At each end of a razor's head, a small arm carries the pivots of two doors and hangs on the centre bar; so 400,000 a year. Datum: the handle axis at pivot height, x along the head.

The doors' end walls are 0.8 mm thick with their outer faces at x = 20.5. They have 1.25 mm pivot holes, 8 mm either side of the centre line, and can swing up to 79 degrees. The bar ends in a shoulder at x = 21.1 with a tenon 1.9 mm wide and 1.6 mm high, which will be staked over. The arm goes on from outside, with the doors already in place.

A thin cover closes over the arm: inside it is 17.4 mm long and 2.6 mm high, and it can be notched for 5 mm at the middle. It will grip the arm's long edges 4.5 mm from the centre.

The bar pulls each arm down with 11 N, shared by two pivots. Soap and water daily.

The pivots can be part of the arm: its ends turn inward and enter the doors' holes as it is pushed on. It is C260 brass strip, 0.6 mm thick; a progressive die pierces it, folds the tips and cuts it off.

Each tip is 0.6 x 0.9 mm, or 1.08 mm over its corners, in the 1.25 mm hole. It is 1.2 mm long and passes 0.3 mm beyond the door's wall. The bends stay 0.1 mm clear of the doors.

The arm is 2.4 mm high, to suit the cover. That is too little round a mortise that has to survive staking, so the middle rises to an eye of 4.05 mm, with webs of two thicknesses above and below the 1.95 x 1.65 mm mortise. The webs should still be backed by a nest when the tenon is staked.

Bending is worst beside the eye: 5.5 N x 5.6 mm / 0.58 mm³ = 53 MPa, which is low for this brass.

The part in CadQuery (millimetres):

```python
"""Cross arm. Its inturned tips are the doors' pivots.

Here x = 0 is the bar's shoulder, 21.1 mm out from the handle axis; x points away from the handle.
"""

import cadquery as cq

BLADE_SLOT_W = 2
PLAY = 0.1  # running clearance
PIVOT_Y = 8
GUARD_Y = 12.5
BAR_T = BLADE_SLOT_W - PLAY
ARM_T = 0.6
ARM_H = 2.4
ARM_END_H = 1.8
ARM_TAPER = 1
ARM_BEND = 0.5
TIP_H, TIP_L = 0.9, 1.2
TENON_H = 1.6
STAKE_PLAY = 0.05
MORTISE = (BAR_T + STAKE_PLAY, TENON_H + STAKE_PLAY)
EYE_H, EYE_Y = MORTISE[1] + 4 * ARM_T, 1.6  # two thicknesses of web round the mortise; the eye stands through the cover's rim
EYE_FOOT = EYE_Y + (EYE_H - ARM_H) / 2
COVER_L = 18

y, tip = PIVOT_Y - ARM_T / 2, -ARM_BEND - TIP_L
knee = y - ARM_BEND
outer_bend = ARM_BEND + ARM_T

# The bent strip, seen from above
strip = (
    cq.Workplane("XY")
    .moveTo(tip, -y)
    .lineTo(-ARM_BEND, -y)
    .tangentArcPoint((ARM_BEND, ARM_BEND))
    .lineTo(0, knee)
    .tangentArcPoint((-ARM_BEND, ARM_BEND))
    .lineTo(tip, y)
    .lineTo(tip, y + ARM_T)
    .lineTo(-ARM_BEND, y + ARM_T)
    .tangentArcPoint((outer_bend, -outer_bend))
    .lineTo(ARM_T, -knee)
    .tangentArcPoint((-outer_bend, -outer_bend))
    .lineTo(tip, -y - ARM_T)
    .close()
    .extrude(EYE_H / 2, both=True)
)

# The outline with its eye and mortise, seen along the bar
edge = [(EYE_Y, EYE_H), (EYE_FOOT, ARM_H), (knee - ARM_TAPER, ARM_H), (knee, ARM_END_H), (GUARD_Y, ARM_END_H)]
upper = [(-u, h / 2) for u, h in reversed(edge)] + [(u, h / 2) for u, h in edge]
lower = [(u, -v) for u, v in reversed(upper)]
outline = (
    cq.Workplane("YZ")
    .polyline(upper + lower)
    .close()
    .rect(*MORTISE)
    .extrude(ARM_H, both=True)
)

# Waste above and below the tips
waste = (
    cq.Workplane("XY")
    .pushPoints([(-ARM_BEND - ARM_H / 2, 0, side * (TIP_H + ARM_H) / 2) for side in (1, -1)])
    .box(ARM_H, COVER_L, ARM_H)
)

result = strip.intersect(outline).cut(waste)
```
